Three fixed planets, 27 teeth of module 1 on a 21 mm radius, drive this internal gear, which turns the wheel of a robotic mower. It lies in an aluminium shell with a 76 mm bore, on a ledge that is open inside 74.2 mm; measured up from the ledge, the planets' teeth span 0.5 to 8.5 mm, the wheel's end cover closes the space at 9 mm, and three dogs on that cover, 6.2 mm wide and between 36 and 37 mm radius, reach down to 7 mm. The output is 3 N m rated and 5.8 N m at peak at 60 rpm, in a greased and sealed space, with 240,000 needed a year.

The planets' outermost pitch points lie at 21 + 13.5 = 34.5 mm, so the ring has 69 teeth. Cutting internal teeth one by one is slow at this number; pressing and sintering forms them all at once.

Three planets share the load evenly only if the ring can settle between them. I make it 75.86 mm across, which leaves 0.07 mm all round in the shell, and 8.7 mm wide, 0.3 mm less than the space under the cover. It can't then be pressed in to carry torque, so the cover's dogs drive in three notches.

The notches are 6.4 mm wide and 1.9 mm deep, and a second punch forms them in the press. The dogs enter them by 1.7 mm, which leaves the ring 0.2 mm of end play. At peak each dog takes 5.8 / 0.0365 / 3 = 53 N on about 1.7 mm², or 31 MPa, which the aluminium stands. Behind the tooth roots 2.2 mm of rim remains.

The part in FreeCAD (millimetres):

```python
"""Ring gear. It lies on the shell's ledge at z = 61; z points to the wheel's end cover."""

import math
import FreeCAD as App
import Part
from FreeCAD import Vector

MODULE = 1
RING_TEETH = 69
BACKLASH = 0.12
GEAR_W = 9
RING_R = 37.93
RING_DOGS = (6.2, 2)
GEAR_Z = 61


def polar(r, degrees):
    return Vector(r * math.cos(math.radians(degrees)), r * math.sin(math.radians(degrees)), 0)


def around(shape, count):
    return [shape.rotated(Vector(0, 0, 0), Vector(0, 0, 1), k * 360 / count) for k in range(count)]


def gear_loop(teeth, tip, root, thicker):
    """Involute teeth of 20 degrees, the first centred on the angle 0."""
    pitch = MODULE * teeth / 2
    base = pitch * math.cos(math.radians(20))

    def inv(a):
        return math.tan(a) - a

    def half(r):
        return math.degrees((math.pi * MODULE / 2 + thicker) / (2 * pitch) + inv(math.radians(20)) - inv(math.acos(base / r)))

    edges = []
    for k in range(teeth):
        a, b = k * 360 / teeth, (k + 1) * 360 / teeth
        up, down = [[polar(r, a + side * half(r)) for r in (root, (root + tip) / 2, tip)] for side in (-1, 1)]
        edges += [
            Part.Arc(*up).toShape(),
            Part.LineSegment(up[2], down[2]).toShape(),
            Part.Arc(*down[::-1]).toShape(),
            Part.LineSegment(down[0], polar(root, b - half(root))).toShape(),
        ]
    return Part.Wire(edges)


def ring_teeth():
    pitch = MODULE * RING_TEETH / 2
    return Part.Face(gear_loop(RING_TEETH, pitch + 1.25 * MODULE, pitch - 0.8 * MODULE, BACKLASH / 2))


RING_W, RING_NOTCH_Z = GEAR_W - 0.3, GEAR_Z + GEAR_W - RING_DOGS[1] - 0.2


def ring_notches():
    half = RING_DOGS[0] / 2 + 0.1
    return around(Part.makeBox(10, 2 * half, 71 - RING_NOTCH_Z, Vector(30, -half, RING_NOTCH_Z)), 3)


ring = Part.makeCylinder(RING_R, RING_W, Vector(0, 0, GEAR_Z))
ring = ring.cut(ring_teeth().translated(Vector(0, 0, GEAR_Z)).extrude(Vector(0, 0, RING_W)))
for notch in ring_notches():
    ring = ring.cut(notch)

result = ring
Part.show(result)
```
